- A free-turning shaft in a delta robot's joint; it links one arm, or the platform, to two parallel rods.
- Datum: its middle. Two ball bearings, 10 x 19 x 5, have their inner sides at ±5.2 mm. Covers hold their outer rings from outside; the shaft must be held endways between the inner rings.
- A rod's fork sits at each end, its 4 mm pin at ±67 mm, square to the shaft. Both pins must be parallel.
- Each fork's slot is 7.6 mm wide, its cheeks 16 mm wide, and it swings up to 61 degrees each way.
- Each pin turns in two plastic bushes, 5.5 mm outside, pressed in from both sides. Their flanges are 0.75 mm thick.
- Load: 80 N on one rod at worst.
- The shaft moves with the arm, so mass counts. Six a year.

A collar in the middle does the holding: 12.4 mm across and 10.4 mm long, it fills the space between the inner rings. The seats beside it are 10.01 mm, for a light press. Further out the shaft drops to 9.96 mm, so a bearing slides along until it reaches its seat.

Each end is flattened to 5.9 mm. With two flanges of 0.75 mm that leaves 0.2 mm of play in the 7.6 mm slot. At 61 degrees the cheeks reach about 22 mm inward from the pin, so the flats start 26 mm inward.

80 N at 59 mm from the bearing's middle gives 4.7 N m, or 48 MPa in a 10 mm section. 7075 aluminium bears that well and weighs about 0.03 kg, a third of steel.

Both seats are turned in one chucking, so they run true to each other. The flats are milled, and both 5.5 mm holes reamed in one clamping, which keeps the pins parallel.

CAD program (FreeCAD, mm):

```python
"""Cross shaft. Along z: a collar between two bearing seats, and at each end two flats with an H7 hole along x, which takes a bush from each side."""

import FreeCAD as App
import Part
from FreeCAD import Vector

ROD_SPACING = 134
LEAD_IN = 0.5
SMALL_LEAD_IN = 0.3
ARM_W = 20
BEARING_W = 5
SHIM = 0.2
COLLAR_HALF = ARM_W / 2 + SHIM - BEARING_W
SHAFT_D, SHAFT_SEAT, SHAFT_RUN, SHAFT_COLLAR = 10, 10.01, 9.96, 12.4
CLEVIS = 16
CLEVIS_SLOT = 7.6
SHAFT_L = ROD_SPACING + CLEVIS
BUSH_D = 5.5
BUSH_T = 0.75
FORK_PLAY = 0.2  # along the pin; it takes up the scatter of fork, flats and both flanges
FLAT_T, FLAT_FROM = CLEVIS_SLOT - 2 * BUSH_T - FORK_PLAY, 41


def rims(part, diameter):
    return [e for e in part.Edges if isinstance(e.Curve, Part.Circle) and abs(2 * e.Curve.Radius - diameter) < 0.001]


def lathe_outline(*points):
    """A half section in (radius, z), ready to revolve."""
    corners = [Vector(r, 0, z) for r, z in points]
    return Part.Face(Part.makePolygon(corners + corners[:1]))


# The lathe's centre holes stay in its ends and are not drawn
collar, seat, end = COLLAR_HALF, ARM_W / 2 + 1, SHAFT_L / 2
half = [(SHAFT_COLLAR / 2, collar), (SHAFT_SEAT / 2, collar), (SHAFT_SEAT / 2, seat), (SHAFT_RUN / 2, seat + 1),
        (SHAFT_RUN / 2, end - LEAD_IN), (SHAFT_RUN / 2 - LEAD_IN, end), (0, end)]
shaft = lathe_outline(*half, *[(r, -z) for r, z in reversed(half)]).revolve(Vector(0, 0, 0), Vector(0, 0, 1), 360)
for z in (-1, 1):
    low = FLAT_FROM if z > 0 else -end
    for x in (FLAT_T / 2, -FLAT_T / 2 - SHAFT_D):
        shaft = shaft.cut(Part.makeBox(SHAFT_D, SHAFT_D, end - FLAT_FROM, Vector(x, -SHAFT_D / 2, low)))
    shaft = shaft.cut(Part.makeCylinder(BUSH_D / 2, SHAFT_D, Vector(-SHAFT_D / 2, 0, z * ROD_SPACING / 2), Vector(1, 0, 0)))
shaft = shaft.makeChamfer(SMALL_LEAD_IN, rims(shaft, BUSH_D))

result = shaft
Part.show(result)
```
